Two of these hold a bridge beam above a steel table. Take the table's top as height zero and the beam's vertical back face as depth zero, rearwards positive. The beam is 142 mm high, centred at 316 mm, reaches 85 mm forward, and has a 5 mm reamed hole at its centre height; its lower edge is as extruded and varies by 0.3 mm. Two 5 mm dowels stand 8 mm out of the table at -35 and +37 mm. In line with them the table has M8 threads at -62 and +64 mm, and the beam's back has M6 threads at heights of 296 and 336 mm. The pair bears a 10 kg head that twists the beam with up to 20 N m, and up to 1,000 N along the beam when the drive peaks. A 50 mm deep cable duct stands against the inner side of one column, its middle at +27 mm, with M3 threads at 60 and 200 mm. We need 400 a year, all alike.

Thrust along the beam bends the column across its thin side. With 500 N each at 316 mm, a foot of 102 x 25 mm sees 158,000 / 10,600 = 15 MPa, even if the beam gave no help. So 25 mm plate of 6061-T6 is enough, and the whole outline is milled with the plate lying on its side.

Toes 22 mm long at front and rear take M8 screws down into the table. Above, a neck 30 mm deep stands behind the beam, with two M6 screws and a dowel between them.

The step under the beam stays 1 mm below its edge. If it touched, the extrusion's 0.3 mm of scatter would fight the dowel, which alone should set the height. An 11 mm relief hole clears the beam's corner.

The two duct holes are in every column, so one piece serves both sides.

CAD program (CadQuery, mm):

```python
"""Column. Origin on the table's top, in the middle of the column's thickness and 165 mm ahead of the beam's back face; y points rearwards."""

import cadquery as cq

CLEARANCE = {3: 3.4, 6: 6.6, 8: 9}
COUNTERBORE = {3: 6}
SHEET = 2
DOWEL_L = {5: 16}  # ISO 2338 pins; half of each stands in either piece
TIGHT, SLIDING = {d: d - 0.02 for d in DOWEL_L}, {d: d + 0.02 for d in DOWEL_L}  # their reamed holes
TABLE_Z = 650
X_MODULE_WIDTH = 142
BEAM_BACK, BEAM_Z = 165, 966
COLUMN_T, COLUMN_Y, TOE_L, TOE_H = 25, (115, 217), 22, 25
COLUMN_NECK = 30  # behind the beam
COLUMN_STEP_GAP = 1  # under the beam's extruded edge: the dowels alone set its height
BEAM_RISE = BEAM_Z - TABLE_Z
DUCT_L = 50
DUCT_Y = BEAM_BACK + SHEET + DUCT_L / 2
DUCT_SCREWS = (60, 200)  # above the table

(front, rear), step, top = COLUMN_Y, BEAM_RISE - X_MODULE_WIDTH / 2 - COLUMN_STEP_GAP, BEAM_RISE + 58
neck = BEAM_BACK + COLUMN_NECK
pin_depth = DOWEL_L[5] / 2 + 2


def edge_at(y, z):
    return cq.selectors.NearestToPointSelector((0, y, z))


column = (
    cq.Workplane("YZ", origin=(-COLUMN_T / 2, 0, 0))
    .polyline([
        (front - TOE_L, 0), (rear + TOE_L, 0), (rear + TOE_L, TOE_H), (rear, TOE_H),
        (rear, step - 20), (neck, step + 20), (neck, top), (BEAM_BACK, top),
        (BEAM_BACK, step), (front, step), (front, TOE_H), (front - TOE_L, TOE_H),
    ])
    .close()
    .extrude(COLUMN_T)
)
column = column.edges(edge_at(front, TOE_H) + edge_at(rear, TOE_H)).fillet(5)
column = column.edges(edge_at(neck, step + 20)).fillet(20)

side = cq.Workplane("YZ", origin=(COLUMN_T / 2, 0, 0))

# relief for the beam's corner
column = column.copyWorkplane(side).pushPoints([(BEAM_BACK - 1, step + 1)]).hole(11)

# toe screws
column = (
    column.copyWorkplane(cq.Workplane("XY", origin=(0, 0, TOE_H)))
    .pushPoints([(0, front - 12), (0, rear + 12)])
    .hole(CLEARANCE[8])
)

# beam screws
column = (
    column.copyWorkplane(cq.Workplane("ZX", origin=(0, neck, 0)))
    .pushPoints([(BEAM_RISE - 20, 0), (BEAM_RISE + 20, 0)])
    .hole(CLEARANCE[6])
)

# foot pins: reamed holes that slide over dowels
column = (
    column.copyWorkplane(cq.Workplane("XY"))
    .pushPoints([(0, front + 15), (0, rear - 15)])
    .circle(SLIDING[5] / 2)
    .cutBlind(pin_depth)
)

# beam pin: a reamed hole that a dowel is pressed into
column = (
    column.copyWorkplane(cq.Workplane("XZ", origin=(0, BEAM_BACK, 0)))
    .pushPoints([(0, BEAM_RISE)])
    .hole(TIGHT[5], pin_depth)
)

# duct screws
column = (
    column.copyWorkplane(side)
    .pushPoints([(DUCT_Y, z) for z in DUCT_SCREWS])
    .cboreHole(CLEARANCE[3], COUNTERBORE[3], 3)
)

result = column
```
